- Purpose: carry the load deck of a small driverless carrier across the body, and give fixtures two strong bolting points.
- Datum: the body's middle plane, and the deck's underside as height 0; mm.
- Side plates: inner faces at ±240. Each has a notch 15.2 wide at its bottom, 8 deep outward, with its bottom at -6. An M4 thread goes down from there at ±245.
- Deck: 4 thick, lying on the beam, with M5 countersunk screws at ±125 and M4 screws at ±245.
- Cables run below -28.
- Load: 500 N on each beam, at worst in the middle.
- It must drop in from above after the side plates are fixed.
- 200 a year.

With 500 N in the middle of a 488 mm span the bending moment is 61 N m. A 15 x 20 mm bar on edge has a section modulus of 1,000 mm³, so the stress is 61 MPa. That is low for 6061-T6, and flat bar of this section needs no milling along its length.

The ends are milled from below to tongues 6 mm high, which hang in the notches with the top level with the deck's seat. The body of the bar is 479 mm long, 0.5 short at each end, and its lower end corners are chamfered by 1 mm so that it drops in between the plates.

The deck's outer screws pass through slots 4.5 mm wide, open at the tongue's end, into the side plates. One screw thus clamps deck, beam and plate. At ±125 there are M5 threads 14 deep for the fixture points.

CAD program (FreeCAD, mm):

```python
"""Deck beam. It hangs in the side plates' notches by its tongues, through which the deck's screws pass.

x runs across the body from its middle plane. z = 0 is the beam's underside, so the deck's underside, height 0 in the brief, is at z = 20.
"""

import FreeCAD as App
import Part
from FreeCAD import Vector

HALF_WIDTH = 250
SIDE_T = 10
INNER = HALF_WIDTH - SIDE_T
DECK_POINT_Y = 125
BEAM_W, BEAM_H, BEAM_PLAY, BEAM_LEAD = 15, 20, 0.5, 1
TONGUE_H = 6
NOTCH_DEPTH = 8
BEAM_L = 2 * (INNER - BEAM_PLAY)
BEAM_THREAD = 14
PITCH = {3: 0.5, 4: 0.7, 5: 0.8, 6: 1, 8: 1.25}
TAP_DRILL = {3: 2.5, 4: 3.3, 5: 4.2, 6: 5, 8: 6.8}
CLEAR = {3: 3.4, 4: 4.5, 5: 5.5, 6: 6.6, 8: 9}
SIDES = (-1, 1)


def slot(x, z, length, width, height):
    """Upright slot along x, with length between its arcs' centres."""
    a, r = length / 2, width / 2
    edges = [
        Part.LineSegment(Vector(x - a, -r, z), Vector(x + a, -r, z)).toShape(),
        Part.Arc(Vector(x + a, -r, z), Vector(x + a + r, 0, z), Vector(x + a, r, z)).toShape(),
        Part.LineSegment(Vector(x + a, r, z), Vector(x - a, r, z)).toShape(),
        Part.Arc(Vector(x - a, r, z), Vector(x - a - r, 0, z), Vector(x - a, -r, z)).toShape(),
    ]
    return Part.Face(Part.Wire(edges)).extrude(Vector(0, 0, height))


def tapped(shape, places, size, depth):
    """Blind threads, drilled three pitches deeper."""
    down = Vector(0, 0, -1)
    for place in places:
        shape = shape.cut(Part.makeCylinder(TAP_DRILL[size] / 2, depth + 3 * PITCH[size], place, down))
        shape = shape.cut(Part.makeCylinder(size / 2, depth, place, down))
    return shape


beam = Part.makeBox(BEAM_L, BEAM_W, BEAM_H, Vector(-BEAM_L / 2, -BEAM_W / 2, 0))
lead_edges = [
    e for e in beam.Edges
    if abs(e.CenterOfMass.z) < 1e-4 and abs(abs(e.CenterOfMass.x) - BEAM_L / 2) < 1e-4
]
beam = beam.makeChamfer(BEAM_LEAD, lead_edges)

tongue_l = BEAM_L + 2 * NOTCH_DEPTH
tongues = Part.makeBox(tongue_l, BEAM_W, TONGUE_H, Vector(-tongue_l / 2, -BEAM_W / 2, BEAM_H - TONGUE_H))
for s in SIDES:
    tongues = tongues.cut(slot(s * HALF_WIDTH, BEAM_H - TONGUE_H, SIDE_T, CLEAR[4], TONGUE_H))
beam = beam.fuse(tongues).removeSplitter()

beam = tapped(beam, [Vector(s * DECK_POINT_Y, 0, BEAM_H) for s in SIDES], 5, BEAM_THREAD)

result = beam
Part.show(result)
```
